One block shares out oil to two hips and two knees, at up to 21 MPa. Datum: x from its rear face, y from its middle, z from the case floor, in mm.

- M5 screws from below: (7, ±103), (36.5, ±36).
- Four servo valves, ISO 10372 size 01, on the face x = 42 at y = ±20 and ±60, z = 33.
- On top, z = 57, x = 9: relief valve, filter and pressure sensor (M10 x 1) at y = -72, 0 and 72; hip release valves (M12 x 1.5) at y = ±30.
- From below, M10 x 1: hip hoses at (24, ±13.9) and (9, ±30); knee cartridge valves at (24, ±52), (24, ±74) and (24, ±94).
- Ends, y = ±110: supply at x = 9, z = 42; return at x = 9, z = 24; knee hoses at x = 24, z = 15 and 33.
- A hip's rod side may reach supply or return only through its release valve.
- 40 a year; it is carried on the back, so weight counts.

At 40 a year, drilling a solid block is the sensible way to join this many valves without pipes. I mill it from 7075-T6.

Two long galleries, supply above return, lie at x = 9. Each is drilled from both ends, 8 mm from one and 8.8 mm from the other, so that the drills need not meet exactly. The thinnest outside wall is 3 mm, beside the M12 threads of the hip release valves, where 21 MPa gives about 55 MPa of hoop stress.

Each hip release valve stands over both galleries. Its bore steps from 10.3 to 9 to 7 mm, so the seals on the valve's stem part supply, return and the hip's rod side in one straight drilling. A 30° cone leads each seal into its seat.

The knee drillings run in from the ends at x = 24, where the three cartridge valves cross them.

Pockets take out metal between the drillings. Beyond y = ±81, where no servo valve sits, the block narrows from 42 to 32 mm.

The model, in CadQuery:

```python
"""Manifold."""

from math import radians, tan
import cadquery as cq

PITCH = {2.5: 0.45, 3: 0.5, 4: 0.7, 5: 0.8, 6: 1, 8: 1.25, 10: 1.5, 12: 1.75}
PORT = 10
PORT_DEPTH = 8.5
PIPE_SEAT = 7
MANIFOLD = (42, 220, 57)
MANIFOLD_REBATE = 13
MANIFOLD_SCREWS = [(x, s * y) for x, y in ((7, 103), (36.5, 36)) for s in (-1, 1)]
HIP_VALVE_Y, KNEE_VALVE_Y, VALVE_Z, PORT_CIRCLE, VALVE_SCREWS = 20, 60, 33, 12.2, [(u, v) for u in (-11.9, 11.9) for v in (-13.1, 13.1)]  # ISO 10372 size 01
GALLERY_X, PRESSURE_Z, RETURN_Z, TOP_PORTS, RELEASE_Y = 9, 42, 24, (-72, 0, 72), 30
WORK_X, LOAD_Z, KNEE_CARTRIDGES = 24, 15, {"Lowering valve": 52, "Swing valve": 74, "Relief valve": 94}
HIP_PORTS = [(WORK_X, HIP_VALVE_Y - PORT_CIRCLE / 2), (GALLERY_X, RELEASE_Y)]  # piston side and rod side
CHAMBER = 21
RELEASE_THREAD = 12
RELEASE_SEAT = 9
RELEASE_STEP = 38
X, Y, Z = cq.Vector(1, 0, 0), cq.Vector(0, 1, 0), cq.Vector(0, 0, 1)


def prism(x0, x1, y0, y1, z0, z1, r=0):
    """A block between two corners; r rounds its upright edges."""
    body = (
        cq.Workplane("XY", origin=((x0 + x1) / 2, (y0 + y1) / 2, z0))
        .rect(abs(x1 - x0), abs(y1 - y0))
        .extrude(z1 - z0)
    )
    return body.edges("|Z").fillet(r) if r else body


def turned(profile, at, way):
    """Revolves a half section (radius, depth) about the line from a point along way."""
    body = cq.Workplane("XZ").polyline(profile).close().revolve(360, (0, 0, 0), (0, 1, 0))
    return cq.Workplane(obj=body.val().moved(cq.Location(cq.Plane(origin=at, normal=way))))


def hole(at, way, d, depth, pitch=0, end="point"):
    """A hole from its mouth: drilled, or tapped with a pitch. end: point, flat or through."""
    r, core = d / 2, (d - pitch) / 2
    side = [(r, 0), (r, depth)]
    if end == "point":
        side += [(core, depth), (core, depth + 3 * pitch)] if pitch else []
        side.append((0, depth + 3 * pitch + core * tan(radians(20))))
    else:
        side.append((0, depth))
    return turned([(0, 0), *side], at, way)


def tapped(at, way, d, depth):
    return hole(at, way, d, depth, pitch=PITCH[d])


def lead_in(at, way, d, mouth, slope):
    """The cone that leads a seal into a bore d, from its mouth; slope is its angle to the axis."""
    length = (mouth - d) / 2 / tan(radians(slope))
    return turned([(0, 0), (mouth / 2, 0), (d / 2, length), (0, length)], at, way)


def port(at, way):
    return hole(at, way, PORT, PORT_DEPTH + 1.5, pitch=1)


def valve_seat(at, way, d, depth, end="point"):
    """The O-ring on a cartridge valve's nose seals here, and parts the drilling before it from the one beyond."""
    return hole(at, way, d, depth, end=end).union(lead_in(at, way, d, d + 0.8, 30))


def cavity(at, way):
    """For a two-way cartridge valve."""
    return (
        port(at, way)
        .union(hole(at, way, PORT - 1.2, CHAMBER, end="flat"))
        .union(valve_seat(cq.Vector(at) + way * CHAMBER, way, PIPE_SEAT, VALVE_Z - CHAMBER))
    )


w, length, h = MANIFOLD
end, step, lowering = length / 2, KNEE_VALVE_Y + 21, KNEE_CARTRIDGES["Lowering valve"]
shoulder = WORK_X + 8

block = (
    cq.Workplane("XY")
    .polyline([
        (0, -end), (shoulder, -end), (shoulder, -step), (w, -step),
        (w, step), (shoulder, step), (shoulder, end), (0, end),
    ])
    .close()
    .extrude(h)
)
block = (
    block.edges("|Z")
    .edges(cq.selectors.BoxSelector((shoulder - 1, -step - 1, 0), (shoulder + 1, step + 1, h)))
    .fillet(6.5)
)
block = block.edges("|Z").edges(">X").fillet(2)

block = block.cut(prism(2 * GALLERY_X, w, -end, end, h - 4, h))
block = block.cut(prism(2 * GALLERY_X, WORK_X + 6, -end, end, h - MANIFOLD_REBATE, h))
for y, half in ((-68, 29), (0, 21), (68, 29)):
    block = block.cut(prism(-10, WORK_X - 8.5, y - half, y + half, 0, MANIFOLD_REBATE, 6.5))
for y, half in ((-82, 40), (0, 30), (82, 40)):
    block = block.cut(prism(shoulder, w + 10, y - half, y + half, 0, MANIFOLD_REBATE, 6.5))
for y, d in ((-36, 11.5), (0, 10), (36, 11.5)):
    block = block.cut(hole((WORK_X, y, 0), Z, d, h - MANIFOLD_REBATE, end="through"))

for s in (-1, 1):
    inward = Y * -s
    block = block.cut(prism(0, w, s * step, s * end, h - 7, h))
    block = block.cut(prism(2 * GALLERY_X, w, s * (step - 4), s * end, h - MANIFOLD_REBATE, h))
    for z in (PRESSURE_Z, RETURN_Z):
        block = block.cut(port((GALLERY_X, s * end, z), inward))
        block = block.cut(hole((GALLERY_X, s * end, z), inward, 8.4 - 0.4 * s, end + 1))  # a gallery is drilled from both ends, in two sizes
    for y in (HIP_VALVE_Y, KNEE_VALVE_Y):
        for k in (-1, 1):
            block = block.cut(hole((w, s * y, VALVE_Z + k * PORT_CIRCLE / 2), -X, 3.5, w - GALLERY_X))
        block = block.cut(hole((w, s * (y - PORT_CIRCLE / 2), VALVE_Z), -X, 3.5, w - WORK_X))
        for u, v in VALVE_SCREWS:
            block = block.cut(tapped((w, s * y + u, VALVE_Z + v), -X, 4, 8))

    # Hip: the servo valve feeds the piston side; the rod side's only way to either gallery is the release valve
    for x, y in HIP_PORTS:
        block = block.cut(port((x, s * y, 0), Z))
    block = block.cut(hole((WORK_X, s * HIP_PORTS[0][1], 0), Z, 4, VALVE_Z + 2.5))
    top = cq.Vector(GALLERY_X, s * RELEASE_Y, h)
    block = block.cut(hole(top, -Z, RELEASE_THREAD, PORT_DEPTH + 1.5, pitch=1.5))
    block = block.cut(hole(top, -Z, RELEASE_THREAD - 1.7, CHAMBER, end="flat"))
    block = block.cut(valve_seat(top - Z * CHAMBER, -Z, RELEASE_SEAT, RELEASE_STEP - CHAMBER, "flat"))
    block = block.cut(valve_seat(top - Z * RELEASE_STEP, -Z, PIPE_SEAT, 6, "through"))

    # Knee: from the piston side's drilling, the lowering valve leads to the servo valve, and the swing and relief valves to the rod side's drilling
    block = block.cut(hole((w, s * (KNEE_VALVE_Y + PORT_CIRCLE / 2), VALVE_Z), -X, 3.5, w - WORK_X))
    for z, y in ((LOAD_Z, lowering), (VALVE_Z, KNEE_VALVE_Y + 5)):
        block = block.cut(port((WORK_X, s * end, z), inward))
        block = block.cut(hole((WORK_X, s * end, z), inward, 6, end - y))
    for y in KNEE_CARTRIDGES.values():
        block = block.cut(cavity((WORK_X, s * y, 0), Z))

block = block.cut(cavity((GALLERY_X, TOP_PORTS[0], h), -Z))
for y in TOP_PORTS[1:]:
    block = block.cut(port((GALLERY_X, y, h), -Z))
    block = block.cut(hole((GALLERY_X, y, h), -Z, 6, h - PRESSURE_Z))
for x, y in MANIFOLD_SCREWS:
    block = block.cut(tapped((x, y, 0), Z, 5, 10))

result = block
```
